Needed: the driven pulley of a robot's belt stage, 600 a year (two per arm). It sits on a gear's hollow input shaft, 45 mm across, which sticks out 26 mm from the gear's back face. Two flats, 0.8 mm deep and a quarter turn apart, run along the shaft.

The belt is an HTD 5M, 12 mm wide, and runs from 13 to 25 mm behind the gear's back face. The motor's pulley has 24 teeth, and this stage must slow it by 1.5. That pulley guides the belt's far edge, so yours must guide the edge nearest the gear. Around it stands a fixed ring with a 66 mm bore, open toward the motor. Don't touch the gear's back face, and don't stand out past the shaft's end.

At peak it passes 5.5 N m, at most 4,000 rpm. Dry, inside a closed housing. The pulley must come off again.

The ratio asks for 36 teeth, which on a 5 mm pitch gives 56.16 mm over the tips. Over a 45 mm shaft that leaves 3.4 mm under the tooth gaps, enough for a belt pull of 5.5 N m / 28.6 mm = 190 N, but not for a screw thread. So the fastening goes beside the teeth.

I put a hub of 61 mm, 11 mm wide, on the gear's side. It stands 2.4 mm above the tips and so guides the belt's near edge too, and it clears the fixed ring by 2.5 mm. Two M4 set screws, a quarter turn apart, pass through it onto the shaft's flats. They come out again with a key.

The toothed part is 14 mm wide, 1 mm more than the belt on each side. With the hub that makes 25 mm, which leaves 1 mm to the gear's back and ends flush with the shaft.

It is turned from 6061-T6, light for a part that starts and stops all day, and the teeth are milled afterwards.

The model, in CadQuery:

```python
"""Large input pulley. z = 0 is the hub's end, 1 mm behind the gear's back face; z runs away from the gear."""

import math
import cadquery as cq

LEAD_IN = 0.5
boss_height, shaft, seat = 8, 45, 17
pitch, teeth, width = 5, 36, 12
PITCH_LINE = 0.57  # from the pulley's tips to the belt's cords
GROOVE = (3.2, 2.2, 0.5)  # width and depth between two teeth, and the radius of their tips
HUB_OVER = 5
SET_SCREW = 4


def polar(radius, angle, middle=(0, 0)):
    return middle[0] + radius * math.cos(math.radians(angle)), middle[1] + radius * math.sin(math.radians(angle))


tips = round(teeth * pitch / math.pi - 2 * PITCH_LINE, 2)
hub_length = seat + 3 - boss_height - 1
length = hub_length + width + 2
hub, r, R = round(tips + HUB_OVER) / 2, shaft / 2, tips / 2

# Hub first, then the teeth: the two hubs guide the belt from opposite sides.
pulley_profile = [
    (r, LEAD_IN), (r + LEAD_IN, 0), (hub - LEAD_IN, 0), (hub, LEAD_IN), (hub, hub_length), (R, hub_length),
    (R, length - 0.3), (R - 0.3, length), (r + LEAD_IN, length), (r, length - LEAD_IN),
]
pulley = cq.Workplane("XZ").polyline(pulley_profile).close().revolve(360, (0, 0, 0), (0, 1, 0))

# A gap that lies along X: where it leaves the tips' circle, the two ends of its flank, and its root.
gap_width, depth, tip = GROOVE
half = gap_width / 2
centre = (math.sqrt((R - tip) ** 2 - (half + tip) ** 2), half + tip)
lean = math.degrees(math.atan2(centre[1], centre[0]))
mouth = polar(R, lean)
bend = polar(tip, (lean - 90) / 2, centre)
shoulder = centre[0]
foot = min(R - depth + half, shoulder - 0.05)
root = foot - half

gap = (
    cq.Workplane("XY", origin=(0, 0, hub_length))
    .moveTo(foot, -half)
    .lineTo(shoulder, -half)
    .threePointArc((bend[0], -bend[1]), (mouth[0], -mouth[1]))
    .lineTo(mouth[0] + 1, -mouth[1])
    .lineTo(mouth[0] + 1, mouth[1])
    .lineTo(*mouth)
    .threePointArc(bend, (shoulder, half))
    .lineTo(foot, half)
    .threePointArc((root, 0), (foot, -half))
    .close()
    .extrude(length - hub_length)
    .val()
)
gaps = cq.Workplane("XY").polarArray(0, 0, 360, teeth).eachpoint(lambda loc: gap.moved(loc))
pulley = pulley.cut(gaps)

# Set screws at 0 and 90 degrees, through one wall of the hub
set_screw = cq.Workplane("YZ", origin=(0, 0, hub_length / 2)).circle(SET_SCREW / 2).extrude(hub + 1)
pulley = pulley.cut(set_screw).cut(set_screw.rotate((0, 0, 0), (0, 0, 1), 90))

result = pulley
```
